Warm air from the motors collects under the roof of a placement machine. The upper rear cover must let it out, and come off when someone needs to work inside.

Datum is the middle of the machine's width, at the top of the roof frame, which is of 40 mm square tube. The cover lies flat against that frame and may reach 778 mm to each side. The cover below it ends 286.5 mm under the datum; leave a visible seam. M5 threads await it at x = ±758.5, 63.5 and 253.5 mm down, and at x = -400, 0 and 400, 20 mm down.

It should have at least 100 cm² of free opening, as high as is practical, and nothing thicker than 8 mm may pass, since gantries move inside. It carries no load but its own weight. We need 200 a year, painted like the other covers, but with bare metal under the screw heads, which earth it through the frame.

With a flat frame behind it and seven screws along its top and sides, the cover needs no folds. It is a plain 1.5 mm sheet of DC01 steel, 1,556 x 284.5 mm, which leaves a 2 mm seam to the cover below. The laser cuts the outline, holes and vents in one go, and powder coating follows, with the seven screw seats masked on the outer face so that the heads touch bare metal.

The vents are slots 7 mm wide, under the 8 mm limit, and 104 mm long. Each opens 7.2 cm², so sixteen give 115 cm². They stand in two groups of eight, 446 mm either side of the middle. The middle of the highest slot is 51.5 mm below the datum. The tube behind the top edge ends 40 mm down and the slot begins at 48 mm, which leaves 8 mm between them. A slot that began at 80 mm would clear the tube too, but would hold back another 32 mm of the warmest air. At 16 mm pitch, 9 mm of metal stays between slots.

The screw holes are 6 mm for M5, so the sheet can be shifted a little to even out the seam.

The part in build123d (millimetres):

```python
"""Vent panel, drawn where it stands in the machine: x from the middle of the width, y from the middle of the depth toward the back, z up from the floor. The brief's datum lies at z = 1403.5."""

import math
from build123d import *

BACK = (0, 1, 0)
SIDES = (-1, 1)
CUT = Mode.SUBTRACT
CLEARANCE = {2.5: 2.9, 3: 3.4, 4: 4.5, 5: 5.5, 6: 6.6, 8: 9, 10: 11}  # ISO 273 medium
HALF_LENGTH, HALF_DEPTH, HEIGHT = 780, 600, 1405
SHEET = 1.5
SEAM = 2
BAY_SCREWS = [(s * 427, z) for s in SIDES for z in (125, 620)]
REAR_SEAM_Z = 1118
VENT_X, VENT_W, VENT_H, VENT_TOP, VENT_PITCH, VENT_COUNT = 446, 104, 7, 1352, 16, 8  # the highest slot begins 8 under the roof tube
FRAME_X = HALF_LENGTH - SHEET
FRAME_BACK = HALF_DEPTH - SHEET
LOW_RAIL_Z = 150
BED_T, BED_TOP = 25, 670
BED_EDGE_SCREWS = [(s * 427, BED_TOP - BED_T / 2) for s in SIDES]
ROOF_TUBE = 40
ROOF_Z = HEIGHT - SHEET - ROOF_TUBE / 2
ROOF_X = FRAME_X - ROOF_TUBE / 2
ROOF_POST_BACK_Z = (710, 1080, 1150, 1340)


def block(x, y, z, mode=Mode.ADD):
    with Locations((sum(x) / 2, sum(y) / 2, sum(z) / 2)):
        Box(abs(x[1] - x[0]), abs(y[1] - y[0]), abs(z[1] - z[0]), mode=mode)


def about(middle, size):
    return middle - size / 2, middle + size / 2


def bosses(d, length, points, way, mode=Mode.ADD):
    with Locations(*[Plane(p, z_dir=way) for p in points]):
        Cylinder(d / 2, length, align=(Align.CENTER, Align.CENTER, Align.MIN), mode=mode)


def holes(d, depth, points, way):
    bosses(d, depth, points, way, CUT)


def slots(width, ends, plane, amount):
    with BuildSketch(plane) as outline:
        for a, b in ends:
            with Locations(((a[0] + b[0]) / 2, (a[1] + b[1]) / 2)):
                SlotCenterToCenter(math.dist(a, b), width, rotation=math.degrees(math.atan2(b[1] - a[1], b[0] - a[0])))
    extrude(outline.sketch, amount, dir=plane.z_dir, mode=CUT)


def at_y(y):
    """Drawn in x and z; its normal points to the front."""
    return Plane.XZ.offset(-y)


def row(count, pitch, middle=0):
    return [middle + (k - (count - 1) / 2) * pitch for k in range(count)]


def rear_screws():
    posts = [(s * ROOF_X, z) for s in SIDES for z in ROOF_POST_BACK_Z]
    return {"lower": [*[p for p in BAY_SCREWS if p[1] < LOW_RAIL_Z], *BED_EDGE_SCREWS], "door": [p for p in posts if p[1] < REAR_SEAM_Z],
            "upper": [*[p for p in posts if p[1] > REAR_SEAM_Z], *[(x, ROOF_Z) for x in row(3, 400)]]}


def rear_sheet(z, screws, m):
    block(about(0, 2 * FRAME_X - 1), (FRAME_BACK, HALF_DEPTH), z)
    holes(CLEARANCE[m] + 0.5, SHEET, [(x, FRAME_BACK, sz) for x, sz in rear_screws()[screws]], BACK)


half = (VENT_W - VENT_H) / 2
with BuildPart() as panel:
    rear_sheet((REAR_SEAM_Z + SEAM / 2, HEIGHT - SHEET), "upper", 5)
    slots(VENT_H, [((s * VENT_X - half, VENT_TOP - k * VENT_PITCH), (s * VENT_X + half, VENT_TOP - k * VENT_PITCH)) for s in SIDES for k in range(VENT_COUNT)], at_y(FRAME_BACK), -SHEET)

result = panel.part
```
